Two screwed halves of a wearable sensor case must keep out sweat and splashes, and a dealer may open them for service. One half has a flat-topped curb, 1.5 mm wide at its narrowest; the other has a ledge that stops 1.0 mm above it. The curb's middle line, in mm from the pod's origin, turns at (-22.6,-102), (-1.8,-89.9), (31.4,-68.4), (30.4,-25.2), (21.5,-25.2), (21.5,25.2), (28.4,25.2), (23.5,87.6), (-25,54.2), (-25.8,25.2), (-18.8,25.2), (-18.8,-25.2), (-27.2,-25.2) and (-29,-95.3). The radii are 2, except 396, 17.7, 6.5 and 46 at the second, third, eighth and ninth. Strap pull can briefly widen the gap by 0.4 mm, and a sharp snag by 0.7. 2,000 cases a year need sealing.

The curb sets the path, which leaves the section and the material. Soft closed-cell foam keeps water out without pushing hard on thin plastic walls between the screws.

I make it 2 mm thick. The 1.0 mm gap squeezes it by 1.0, a half, and 0.6 of that is left when the gap opens by 0.4 mm. Its width is 1.5 mm, to suit the curb's narrowest part.

The 0.6 holds only while the foam is new. Foam that stays squeezed takes a set: if it keeps a quarter of its squeeze, it stands 1.75 mm high, and strap pull, which makes the gap 1.4, still leaves 0.35. Foam 1.5 mm thick is too thin: with the same set it stands 1.375 mm high, and strap pull opens the seal by 0.025. A snag that makes the gap 1.7 leaves the 2 mm gasket only 0.05 once it has set. That is too little to count on, so a snag may still break the seal for that moment.

It is one endless ring, because a butt joint would be the first place to leak. Turns are rounded to at least 2 mm, so the foam lies flat in the corners. A web this narrow would distort in a steel-rule die, so a laser cuts it. Adhesive holds it to the curb when the case is opened.

The model, in FreeCAD:

```python
"""Gasket, unsqueezed: x and y from the pod's origin, z up from the curb's top."""

import math
import FreeCAD as App
import Part
from FreeCAD import Vector

RIM = [(-24.2, -106.8, 5), (0, -92.8, 400), (35, -70, 21), (33, 18, 1200), (26.6, 93.8, 9.5), (-28.6, 55.8, 50), (-32.7, -97.8, 4)]
FACE_RADII = [0.8, 380, 14, 1180, 7.5, 30, 0.8]  # the same corners round the flat face
TIP_LEAN = 1.3  # the cut-off corner of the upper tip leans in so much faster than a flank
SKIN = [(1.5, 0, 0), (4, 0.15, 0.13), (6.5, 0.4, 0.27), (8.5, 0.9, 0.42), (10, 1.55, 0.68), (11.5, 2.45, 1.35), (13, 3.6, 2.75), (14.5, 5, 4.7), (16, 6.7, 6.8), (18, 9.4, 9.6), (20, 13, 12.5)]
ROOM = [(3, 2.08, 2.08), (4.5, 2.2, 2.16), (6, 2.4, 2.26), (7.5, 2.72, 2.42), (9, 3.28, 2.74), (10.3, 4.05, 3.35), (11.5, 4.95, 4.3), (13, 6.35, 6), (14.5, 8, 8.1), (16.3, 10.45, 10.65), (18, 13.45, 13.1)]
SKIRT = [ROOM[0], (9, 2.7, 2.45)]  # the room's lower part runs straight up to the ledge that presses the gasket
WALL = 2
GASKET_W = 1.5
GASKET_T = 2  # the closed case squeezes it to 1; the rest allows for the foam's set and for strap pull
GASKET_R = 2
GASKET_ROOM = 0.15
CURB_T = 1.7
STRAP_T = 1.5
PIN_D, PIN_L = 3, 48  # the pin that holds the strap on each side; the gasket runs round behind it
BAY_BACK = PIN_D / 2 + STRAP_T + 0.3
PIN_END_PLAY = 0.3
BAY_L = PIN_L + 2 * PIN_END_PLAY
RING_PIN_X, SOCKET_PIN_X = -22.9, 25.6


def inset(corners, by):
    """The corners with every side moved inward, all alike or each by its own amount."""
    by = by if isinstance(by, list) else [by] * len(corners)
    points = [Vector(x, y, 0) for x, y, _ in corners]
    normals = [Vector(0, 0, 1).cross((b - a).normalize()) for a, b in zip(points, points[1:] + points[:1])]
    moved = []
    for k, (x, y, r) in enumerate(corners):
        m, n = normals[k - 1], normals[k]
        turn = m.cross(n).z
        moved.append((x + (by[k - 1] * n.y - by[k] * m.y) / turn, y + (by[k] * m.x - by[k - 1] * n.x) / turn, r - by[k] * math.copysign(1, turn)))
    return moved


def arcs(corners):
    """Start, middle and end of the arc at each corner."""
    points = [Vector(x, y, 0) for x, y, _ in corners]
    found = []
    for k, point in enumerate(points):
        back, on = (points[k - 1] - point).normalize(), (points[(k + 1) % len(points)] - point).normalize()
        half, r = back.getAngle(on) / 2, corners[k][2]
        found.append((point + back * (r / math.tan(half)), point + (back + on).normalize() * (r / math.sin(half) - r), point + on * (r / math.tan(half))))
    return found


def outline(corners):
    """A face of straight sides and round corners."""
    bends = arcs(corners)
    edges = []
    for bend, following in zip(bends, bends[1:] + bends[:1]):
        edges.append(Part.Arc(*bend).toShape())
        edges.append(Part.LineSegment(bend[2], following[0]).toShape())
    return Part.Face(Part.Wire(edges))


def level(flank, end, wall=0):
    """The shell's corners at one level; they tighten from the rim to the face."""
    corners = inset(RIM, [end, end, flank, flank, end, flank, flank * TIP_LEAN])
    share = max(flank - wall, 0) / SKIN[-1][1]
    return [(x, y, max(rim[2] + (face - rim[2]) * share - wall, 0.6)) for (x, y, _), rim, face in zip(corners, RIM, FACE_RADII)]


def gasket_line():
    """The corners of the gasket's middle line: close inside the shell's skirt, and in behind each strap bay."""
    run = [(x, y, max(r, GASKET_R)) for x, y, r in inset(level(*SKIRT[-1][1:], WALL), GASKET_ROOM + GASKET_W / 2)]
    end, back = (BAY_L + CURB_T) / 2, BAY_BACK + CURB_T / 2
    across = {}
    for y in (-end, end):
        chord = outline(run).common(Part.makeLine(Vector(-100, y, 0), Vector(100, y, 0)))
        across[y] = sorted(v.X for v in chord.Vertexes)
    socket_bay = [(across[-end][-1], -end), (SOCKET_PIN_X - back, -end), (SOCKET_PIN_X - back, end), (across[end][-1], end)]
    ring_bay = [(across[end][0], end), (RING_PIN_X + back, end), (RING_PIN_X + back, -end), (across[-end][0], -end)]
    return [*run[:3], *[(x, y, GASKET_R) for x, y in socket_bay], *run[4:6], *[(x, y, GASKET_R) for x, y in ring_bay], run[6]]


GASKET = gasket_line()

outer = outline(inset(GASKET, -GASKET_W / 2)).extrude(Vector(0, 0, GASKET_T))
inner = outline(inset(GASKET, GASKET_W / 2)).extrude(Vector(0, 0, GASKET_T))

result = outer.cut(inner)
Part.show(result)
```
